A 10 t rail cart has two lift-out hatches over its battery. Each is a 9.53 mm steel plate, 580 mm along the cart and 585 mm across, and it rests on two beams whose facing backs stand 503 mm apart. The plate alone is too weak. Design the stiffener that goes under it, three to a hatch at 250 mm spacing.

The payload may press on a hatch with 245 kPa, so the middle stiffener takes about 36 kN, spread along its length. The hatch must drop in between the beams by hand-guided hoist and lie flush. Battery connectors start 82 mm below the plate's underside. We need 300 a year.

The plate's ends must lie on the beams, so the rib has to fit between them. It is 497 mm long, which leaves 3 mm at each end for dropping the hatch in. Its lower corners are cut off by 20 mm to guide it past the beams' edges.

Depth does the work. At 70 mm it stays 12 mm above the connectors. With 250 mm of plate acting as its upper flange, the middle rib sees 36 kN x 0.5 m / 8 = 2.3 kN m, about 100 MPa at its lower edge. S235 yields at 235 MPa, so ordinary 12.7 mm plate is enough.

A flat, laser-cut shape welded on edge needs no bending or machining, and it is painted together with its hatch.

The model, in CadQuery:

```python
"""Hatch rib, drawn lying on its side: y points up, and y = 0 is the edge welded to the plate's underside."""

import cadquery as cq

T13 = 12.7
SNIPE = 20
BEAM_W = 63.5
BEAM_PITCH = 630
BEAM_X = [BEAM_PITCH * (k + 0.5) for k in range(5)]
BAY_X = BEAM_X[0] - BEAM_W  # the two beams beside the battery turn their backs to it, so that the hatches bear over their webs
LID_GAP = 3
LID_RIB_H = 70

half = BAY_X - LID_GAP
rib = (
    cq.Workplane("XY", origin=(0, -LID_RIB_H, 0))
    .box(2 * half, LID_RIB_H, T13, centered=(True, False, False))
    .edges("|Z")
    .edges("<Y")
    .chamfer(SNIPE)
)

result = rib
```
